This is the upper housing of a benchtop plate washer, 1,500 a year, wiped daily with mild disinfectant. Datum: x from the centre line, y back from the deck's front edge, z up from the bench. It meets the lower housing at z 61, with threads at x ±201, y 141, and the rear panel's threads at x ±150, z 124.5. A clear cover with ears between x 194.6 and 210.2 turns about y 187, z 145 on 8 mm friction hinges, each with a 4 mm shaft tip and a screw 10 mm below; open, it must rest 112 degrees from shut, and may be pushed there with 27 N. A 2.5 mm thick arm at x 19 to 21.5 passes the front wall and sweeps z 67 to 111. Two 6.35 mm hose fittings sit in that wall at x -150 and -129, z 70. A 4.3 inch display, with holes 118 x 52 mm apart, faces the user. Inside, a motor reaches z 162 at x 32, y 279.

The shell needs a curved outside, pockets and bosses in one piece, and 1,500 a year carries a mould. I use flame-retardant ABS with 3 mm walls and 1.5 degrees of draft on the flanks, parted at z 61.

The roof rises in a wave whose hump clears the motor, so the rest can stay lower. Its front is cut by a flat sloping 26 degrees, which turns the display to the user. Four bosses behind it take the screws.

The arm's slot is 10 mm wide and runs from the seam to z 117, 6 mm over the highest that the arm reaches there. It is open at the bottom, so the shell lowers over the arm. One front slide forms the slot and both fitting holes.

Each ear turns in a pocket with 2.4 mm walls. The hinge goes in from outside through an 8.1 mm bore, and its tip runs in the pocket's inner wall. Ribs in the pocket stop the open cover, so the hinge's friction doesn't have to.

The part in build123d (millimetres):

```python
"""Upper shell."""

import functools
import math
from build123d import *

WIDTH, DEPTH, WALL, DRAFT = 447, 368, 3, 1.5
BASE_Z, DECK_Z, SEAM_Z = 12, 42, 61
EDGE_R, NOSE_R, CORNER_R = 4, 4.5, 6
COVE_R = WALL / 2
ROOM_EDGE_R, ROOM_NOSE_R = 2, 2.5  # inside the shells' rounded edges
SHUT_OFF = 3  # the lean of a window's edges, where the mould's halves shut on each other
CHEEK_Y, CHEEK_LEAN, CHEEK_FOOT_R, CHEEK_TOP_R = 112, 14, 24, 9  # the cheek's face at the seam, and its lean
SHOULDER = ((133, 145), (240, 155), (365, 139))  # y, z on the arc of the shoulders
BAY_X, BAY_Y, BAY_R, BAY_DRAFT = 189, 150.5, 22, 1
FACET_Y, FACET_Z, FACET_SLOPE = 158.5, 149, 26  # foot and slope of the flat that carries the screen
CROWN_PLAN, CROWN_PLAN_Z, CROWN_FLANK = ((192, 157), (189, 240), (173, 346)), 150, 30  # x, y of its flank, and the flank's lean
CROWN_ROWS = ((145, 161, 0.95), (230, 162, 1), (290, 157, 0.62), (360, 143, 0.02))  # y, height of its edge, share of the wave
WAVE = (((-210, 0), (-150, 1.5), (-74, 7), (-37, 13.5), (-7, 21.5)),  # x, rise: left ramp, hump, right ramp
        ((-7, 21.5), (61.5, 25), (130, 21.5)),
        ((130, 21.5), (153, 8.5), (182, 0.5), (210, -1)))
ARM_SLOT = (16.5, 26.5, 117)  # left, right, top
OPENING = (200, 157, 362.5)  # half width, front and back of the well inside the lower shell's ledge
REAR_NOTCH = (195, 24, 118)  # half width at the seam, bottom and top of the window for the rear panel
WELL_X, WELL_Y, WELL_D = 201, 141, 8
REAR_SCREW_X, REAR_SCREW_Z = 150, 124.5
LEDGE_X, LEDGE = (193.8, 211), ((128, 139), (170, 144))  # the step in each shoulder that the cover's arm lies in: x; y, z
POCKET_X, POCKET_Y, POCKET_Z, POCKET_WALL = (193.5, 211), (167, 214), 127, 2.4
PORT_X, PORT_Z, PORT_SEAT_D, PORT_SEAT_DEPTH, BULKHEAD_HOLE = (-150, -129), 70, 16, 1.2, 6.6
SCREEN_X = 61.5
SCREEN_S = 39
WINDOW = (100, 56)
SCREEN_HOLES, SCREEN_BOSS, SCREEN_PILOT = (118, 52), 8, (2.3, 8.6)
HINGE_Y = 187
HINGE_Z = 145
EAR_R = 16
COVER_SLOPE = 4
COVER_REST = 112  # the cover balances at 100 degrees, and rests past centre
STOP_X, STOP_W, BACK_STOP_Z, TAIL_STOP = 201.3, 5, 153, (4, 132.6)  # two ribs in each pocket; the tail's: ahead of the pin, and its top
HINGE_D = 8
HINGE_TIP = 4
HINGE_SEAT_X, HINGE_LUG, HINGE_RIB = 219.6, (10, 1.5), (6, 129)  # a flat for its lug; the lug's reach and thickness; width and foot of the rib that takes its screw
HINGE_SCREW_Z = HINGE_Z - HINGE_LUG[0]
HINGE_BORES = ((HINGE_Z, HINGE_D + 0.1, 15), (HINGE_Z, HINGE_TIP + 0.1, 34), (HINGE_SCREW_Z, 2.3, 14))  # height, diameter and depth of each, measured inward from x ±223.5, 3.9 outside the hinge's seat


def tan(degrees):
    return math.tan(math.radians(degrees))


def cos(degrees):
    return math.cos(math.radians(degrees))


def sin(degrees):
    return math.sin(math.radians(degrees))


def rod(at, way, d, length, d_end=None, mode=Mode.ADD):
    """A cylinder or cone from a point along a direction, in the part being built."""
    with Locations(Plane(at, z_dir=way)):
        if d_end is None:
            Cylinder(d / 2, length, align=(Align.CENTER, Align.CENTER, Align.MIN), mode=mode)
        else:
            Cone(d / 2, d_end / 2, length, align=(Align.CENTER, Align.CENTER, Align.MIN), mode=mode)


def bore(at, way, d, depth, d_end=None):
    rod(at, way, d, depth, d_end, Mode.SUBTRACT)


def blind_hole(at, way, d, depth):
    """It ends in the drill's point."""
    bore(at, way, d, depth)
    bore(Vector(at) + Vector(way) * depth, way, d, 0.3 * d, 0)


def drafted(x0, x1, y0, y1, z0, z1, draft, r=0, on=Plane.XY):
    """A rounded box whose outline is given at z0 and leans in by the draft toward z1."""
    with BuildPart() as part:
        for z, lean in ((z0, 0), (z1, abs(z1 - z0) * tan(draft))):
            with BuildSketch(on.offset(z)), Locations(((x0 + x1) / 2, (y0 + y1) / 2)):
                size = abs(x1 - x0) - 2 * lean, abs(y1 - y0) - 2 * lean
                RectangleRounded(*size, r - lean) if r else Rectangle(*size)
        loft(ruled=True)
    return part.part


def both_sides(shape):
    return [shape, shape.mirror(Plane.YZ)]


UP = (0, 0, 1)
RIGHT = (1, 0, 0)
FRONT = (0, -1, 0)
BACK = (0, 1, 0)


def pair(middle, apart):
    return middle - apart / 2, middle + apart / 2


SCREEN_PLANE = Plane((SCREEN_X, FACET_Y + SCREEN_S * cos(FACET_SLOPE), FACET_Z + SCREEN_S * sin(FACET_SLOPE)),
                     x_dir=RIGHT, z_dir=(0, -sin(FACET_SLOPE), cos(FACET_SLOPE)))


def side_x(z):
    return WIDTH / 2 - (z - BASE_Z) * tan(DRAFT)


def rear_y(z):
    return DEPTH - (z - BASE_Z) * tan(DRAFT)


def wall_y(z):
    return BAY_Y + (z - DECK_Z) * tan(BAY_DRAFT)


def cheek_y(z):
    return CHEEK_Y + (z - SEAM_Z) * tan(CHEEK_LEAN)


@functools.cache
def hull(inset=0):
    """Deck, cheeks and shoulders as one solid; with an inset, the room inside them."""
    foot, deck, lean = BASE_Z - inset, DECK_Z - inset, inset / cos(CHEEK_LEAN)
    edge_r, nose_r = (ROOM_EDGE_R, ROOM_NOSE_R) if inset else (EDGE_R, NOSE_R)
    front, crest, back = [(y, z - inset) for y, z in SHOULDER]
    front, back = (cheek_y(front[1]) + lean, front[1]), (rear_y(back[1]) - inset, back[1])
    toe, nose, heel = (inset - inset * tan(DRAFT), foot), (inset + (deck - BASE_Z) * tan(DRAFT), deck), (cheek_y(deck) + lean, deck)
    with BuildPart() as part:
        with BuildSketch(Plane.YZ) as side:
            with BuildLine():
                Polyline(back, (rear_y(foot) - inset, foot), toe, nose, heel, front)
                ThreePointArc(front, crest, back)
            make_face()
            for corner, r in ((nose, nose_r), (heel, CHEEK_FOOT_R + inset), (front, CHEEK_TOP_R - inset), (back, CORNER_R - inset)):
                fillet(side.vertices().sort_by_distance(corner)[0], r)
        extrude(amount=WIDTH, both=True)
        with BuildSketch(Plane.XZ):
            Polygon(*[(s * (side_x(z) - inset), z) for s, z in ((-1, 0), (1, 0), (1, 200), (-1, 200))], align=None)
        extrude(amount=2 * DEPTH, both=True, mode=Mode.INTERSECT)
        flanks = part.faces().sort_by(Axis.X)
        fillet([e for f in (flanks[0], flanks[-1]) for e in f.edges() if e.center().Z > foot + 1], edge_r)
        reach = (deck - 5) * tan(BAY_DRAFT) - inset
        add(drafted(-BAY_X + reach, BAY_X - reach, -50, BAY_Y - reach, 5, 200, -BAY_DRAFT, BAY_R - reach), mode=Mode.SUBTRACT)
        on_bay = [f for f in part.faces() if abs(f.center().X) < BAY_X + 5 and abs(f.normal_at().Z - sin(BAY_DRAFT)) < 0.005]
        fillet([e for f in on_bay for e in f.edges() if sum(e in g.edges() for g in on_bay) == 1 and e.center().Z > foot + 1], edge_r)
        with BuildSketch(Plane.YZ) as slab:
            Polygon(toe, (BAY_Y + 10, foot), (BAY_Y + 10, deck), nose, align=None)
            fillet(slab.vertices().sort_by_distance(nose)[0], nose_r)
        extrude(amount=BAY_X + 10, both=True)
    return part.part


def creases(shape, least=15):
    """The edges at which two faces meet at more than so many degrees."""
    normals = {}
    for face in shape.faces():
        for edge in face.edges():
            normals.setdefault(edge, []).append(face.normal_at(edge @ 0.5))
    return ShapeList(edge for edge, ways in normals.items() if ways[0].get_angle(ways[-1]) > least)


@functools.cache
def crown(inset=0):
    """The raised top: a wave lofted from front to back, cut by its leaning flanks and by the facet."""
    foot, top = CROWN_PLAN_Z - 20 - inset, CROWN_PLAN_Z + 45
    with BuildPart() as flanks:
        for z in (foot, top):
            lean = (z - CROWN_PLAN_Z) * tan(CROWN_FLANK) + inset / cos(CROWN_FLANK)
            (x0, y0), (x1, y1), (x2, y2) = CROWN_PLAN
            right = [(x0 - lean, y0 + 0.7 * inset), (x1 - lean, y1), (x2 - lean, y2 - lean)]
            with BuildSketch(Plane.XY.offset(z)) as plan:
                with BuildLine():
                    ThreePointArc(*right)
                    ThreePointArc(*[(-x, y) for x, y in right])
                    for x, y in right[::2]:
                        Line((-x, y), (x, y))
                make_face()
                fillet(plan.vertices().group_by(Axis.Y)[-1], 10)
        loft(ruled=True)
    sections = []
    for y, edge, share in CROWN_ROWS:
        runs = [[(x, y, edge + rise * share - 1.07 * inset) for x, rise in run] for run in WAVE]
        first, last = runs[0][0], runs[-1][-1]
        with BuildLine() as section:
            for run in runs:
                Spline(*run)
            Polyline(last, (last[0], y, foot - 5), (first[0], y, foot - 5), first)
        sections.append(Face(section.wire()))
    with BuildPart() as part:
        loft(sections)
        add(flanks.part, mode=Mode.INTERSECT)
        split(bisect_by=SCREEN_PLANE.offset(-inset), keep=Keep.BOTTOM)
        if inset:
            fillet([e for e in creases(part.part, 22) if e.center().Z > foot + 1], COVE_R)
    return part.part


def rear_window(z, past):
    """One shell's share of the window, from its edge at z to the seam and a little past."""
    half = REAR_NOTCH[0] - abs(z - SEAM_Z) * tan(SHUT_OFF)
    return drafted(-half, half, OPENING[2] - 2, DEPTH + 5, z, SEAM_Z + past, -SHUT_OFF)


def ledge_cut(grow=0):
    """The step in the right shoulder; grown by a wall, its underside."""
    (y0, z0), (y1, z1) = LEDGE
    with BuildPart() as part:
        add(drafted(LEDGE_X[0] - grow, LEDGE_X[1] + grow, y0 - 8, y1, z0 - 10, 170, -1))
        split(bisect_by=Plane((0, y0, z0 - 1.2 * grow), z_dir=(0, z0 - z1, y1 - y0)), keep=Keep.TOP)
        fillet(part.faces().sort_by(Axis.Z)[0].edges().sort_by(SortBy.LENGTH)[-2:], POCKET_WALL / 2 + grow)
    return part.part


def pocket_cut(grow=0):
    with BuildPart() as part:
        add(drafted(POCKET_X[0] - grow, POCKET_X[1] + grow + 0.2, POCKET_Y[0] - grow, POCKET_Y[1] + grow, POCKET_Z - grow, 170, -0.6, COVE_R + grow))
        fillet(part.faces().sort_by(Axis.Z)[0].edges(), POCKET_WALL / 2 + grow)
    return part.part


@functools.cache
def upper_outside():
    """The upper shell, filled: all that the cavity forms."""
    lean, ribs_x = COVER_REST - 90 - COVER_SLOPE, pair(STOP_X, STOP_W)
    with BuildPart() as stops:
        add(drafted(*ribs_x, HINGE_Y + EAR_R + 1.5, POCKET_Y[1] + 1, BACK_STOP_Z, POCKET_Z - 0.5, -0.6))
        split(bisect_by=Plane((0, HINGE_Y, HINGE_Z), z_dir=(0, cos(lean), -sin(lean))).offset(EAR_R + 0.03), keep=Keep.TOP)
        add(drafted(*ribs_x, POCKET_Y[0] - 1, HINGE_Y - TAIL_STOP[0] - 0.06, TAIL_STOP[1], POCKET_Z - 0.5, -0.6))
    with BuildPart() as part:
        add(hull())
        split(bisect_by=Plane.XY.offset(SEAM_Z), keep=Keep.TOP)
        add(crown())
        fillet([e for e in creases(part.part) if e in part.edges(Select.NEW)], COVE_R)
        add(both_sides(ledge_cut()), mode=Mode.SUBTRACT)
        add(both_sides(pocket_cut()), mode=Mode.SUBTRACT)
        add(both_sides(stops.part))
        add(both_sides(drafted(HINGE_SEAT_X + 0.04, WIDTH / 2, *pair(HINGE_Y, HINGE_D + 0.6), HINGE_SCREW_Z - HINGE_D / 2 - 0.5, 160, -0.6)), mode=Mode.SUBTRACT)
        for s in (-1, 1):
            bore((s * WELL_X, WELL_Y, SEAM_Z + WALL), UP, WELL_D - 1.5, 84, WELL_D + 0.1)
    return part.part


def screen_bosses():
    return [SCREEN_PLANE.from_local_coords((x * SCREEN_HOLES[0] / 2, y * SCREEN_HOLES[1] / 2, -WALL)) for x in (-1, 1) for y in (-1, 1)]


@functools.cache
def upper_inside():
    """The room of the upper shell and its openings: all that the core forms."""
    with BuildPart() as window:
        for z, grow in ((-WALL - 1, 0.2), (1, 0)):
            with BuildSketch(SCREEN_PLANE.offset(z)), Locations((0, z * tan(FACET_SLOPE) / 2)):
                Rectangle(WINDOW[0] + grow, WINDOW[1] + grow + (1 - z) * tan(FACET_SLOPE))
        loft(ruled=True)
    with BuildPart() as pads:
        for at in screen_bosses():
            y = at.Y + SCREEN_BOSS * sin(FACET_SLOPE) / 2
            with BuildPart(mode=Mode.PRIVATE) as pad:
                add(drafted(at.X - 3.2, at.X + 3.2, y - 5, y + 5, at.Z + 4, at.Z - 12, 0.7, 3.1))
                split(bisect_by=SCREEN_PLANE.offset(-WALL - SCREEN_BOSS), keep=Keep.TOP)
            add(pad.part)
    with BuildPart() as part:
        add(hull(WALL))
        split(bisect_by=Plane.XY.offset(SEAM_Z - 1), keep=Keep.TOP)
        add(crown(WALL))
        add(pads.part, mode=Mode.SUBTRACT)
        add(both_sides(ledge_cut(POCKET_WALL)), mode=Mode.SUBTRACT)
        add(both_sides(pocket_cut(POCKET_WALL)), mode=Mode.SUBTRACT)
        add(both_sides(drafted(POCKET_X[1] + 1, HINGE_SEAT_X, *pair(HINGE_Y, HINGE_RIB[0]), HINGE_Z + 12, HINGE_RIB[1], 0.6)), mode=Mode.SUBTRACT)
        for s in (-1, 1):
            bore((s * WELL_X, WELL_Y, SEAM_Z), UP, WELL_D + 2.5, 84, WELL_D + 4.1)
            rod((s * WELL_X, WELL_Y, SEAM_Z - 0.5), UP, 3.5, WALL + 1, 3.4)
        add(rear_window(REAR_NOTCH[2], -1))
        add(window.part)
    return part.part


def upper_side_cores():
    """What the front and rear slides form, each with the way it draws."""
    cores, (left, right, top) = [], ARM_SLOT
    with BuildPart() as part:
        add(drafted(left, right, SEAM_Z - 1, top, 1 - BAY_Y, -BAY_Y - 2 * WALL, 1, on=Plane.XZ))
        for x in PORT_X:
            seat = wall_y(PORT_Z) + PORT_SEAT_DEPTH
            rod((x, seat, PORT_Z), FRONT, PORT_SEAT_D - 0.4, 4, PORT_SEAT_D + 0.4)
            rod((x, seat + WALL, PORT_Z), FRONT, BULKHEAD_HOLE, WALL + 1, BULKHEAD_HOLE + 0.1)
    cores.append((part.part, FRONT))
    with BuildPart() as part:
        for s in (-1, 1):
            rod((s * REAR_SCREW_X, rear_y(REAR_SCREW_Z) - WALL - 0.5, REAR_SCREW_Z), BACK, 3.4, WALL + 2, 3.5)
    cores.append((part.part, BACK))
    return cores


with BuildPart() as part:
    add(upper_outside())
    add(upper_inside(), mode=Mode.SUBTRACT)
    add([core for core, way in upper_side_cores()], mode=Mode.SUBTRACT)
    for at in screen_bosses():
        blind_hole(at - SCREEN_PLANE.z_dir * SCREEN_BOSS, SCREEN_PLANE.z_dir, *SCREEN_PILOT)
    for s in (-1, 1):
        for z, d, depth in HINGE_BORES:
            bore((s * WIDTH / 2, HINGE_Y, z), (-s, 0, 0), d, depth)

result = part.part
```
